Two linear guide blocks are greased from outside through a window in a side plate. The manifold holds the nipples. Datum: the deck it stands on and the slide's centre line.

- Each block has its own 4 mm tube, with an M6 fitting; one tube leaves forward, one rearward.
- Each needs its own M6 nipple, bent 90°, which reaches 13.5 mm from its axis and 10 mm above its seat. The nipples' bodies are 9.2 mm across at that level, and each must swing round as it is screwed in.
- The window's top edge is 60 mm above the deck. A grease gun's coupler must go on straight.
- Room on the deck: from 35.5 to 52.5 mm off the centre line.
- Two M5 screws come up through the deck, 36 mm apart, 45.5 mm off the centre line.
- 150 a year.

I keep the two grease paths separate, so that each block surely gets its share. They sit in one aluminium block, 52 × 14 × 30 mm, milled from flat bar.

The nipples stand on top, 19 mm apart. A nipple swings 13.5 mm and its neighbour's body has a radius of 4.6, so it passes with 0.9 mm to spare. The 30 mm height puts their outlets 40 mm above the deck, 20 mm under the window's edge, where the coupler has room.

Each end has an M6 port, 21 mm up. Its 17 mm deep drilling meets the hole under the nearer nipple and stops there, leaving solid metal between the two paths.

The M5 threads enter from below, 18 mm either side of the middle. Their holes end about 5 mm under the grease drillings.

The model, in CadQuery:

```python
"""Grease manifold. Each nipple feeds the port at its own end.

z = 0 is the deck; y = 0 is the manifold's own middle, 45.5 mm off the slide's centre line.
"""

import math
import cadquery as cq

PITCH = {4: 0.7, 5: 0.8, 6: 1.0, 8: 1.25, 10: 1.5, 12: 1.75}
DRILL_POINT = 118
MANIFOLD_L = 52
MANIFOLD_W = 14
MANIFOLD_H = 30
NIPPLE_PITCH = 19
MANIFOLD_PORT_H = 21
MANIFOLD_SCREW_X, MANIFOLD_THREAD, MANIFOLD_DRILL = 18, 9, 12
GREASE_THREAD, NIPPLE_DRILL, GREASE_DRILL = 6.5, 12, 17
DOWN = (0, 0, -1)


def facing(point, normal):
    """The place on a face at that point, with its z out of the face."""
    return cq.Location(cq.Plane(origin=point, normal=normal))


def point_length(d):
    return d / 2 / math.tan(math.radians(DRILL_POINT / 2))


def tap_drill(d):
    return round(d - PITCH[d] + 0.01, 1)


def tapped(d, thread_depth, drill_depth):
    """A blind tapped hole."""
    drill = tap_drill(d)
    corners = [
        (0, 0),
        (d / 2, 0),
        (d / 2, -thread_depth),
        (drill / 2, -thread_depth),
        (drill / 2, -drill_depth),
        (0, -drill_depth - point_length(drill)),
    ]
    return cq.Workplane("XZ").polyline(corners).close().revolve(360, (0, 0, 0), (0, 1, 0)).val()


manifold = cq.Workplane("XY").box(MANIFOLD_L, MANIFOLD_W, MANIFOLD_H, centered=(True, True, False))
for s in (-1, 1):
    nipple = cq.Location((s * NIPPLE_PITCH / 2, 0, MANIFOLD_H))
    port = facing((s * MANIFOLD_L / 2, 0, MANIFOLD_PORT_H), (s, 0, 0))
    screw = facing((s * MANIFOLD_SCREW_X, 0, 0), DOWN)
    manifold = (
        manifold
        .cut(cq.Workplane(obj=tapped(6, GREASE_THREAD, NIPPLE_DRILL).moved(nipple)))
        .cut(cq.Workplane(obj=tapped(6, GREASE_THREAD, GREASE_DRILL).moved(port)))
        .cut(cq.Workplane(obj=tapped(5, MANIFOLD_THREAD, MANIFOLD_DRILL).moved(screw)))
    )

result = manifold
```
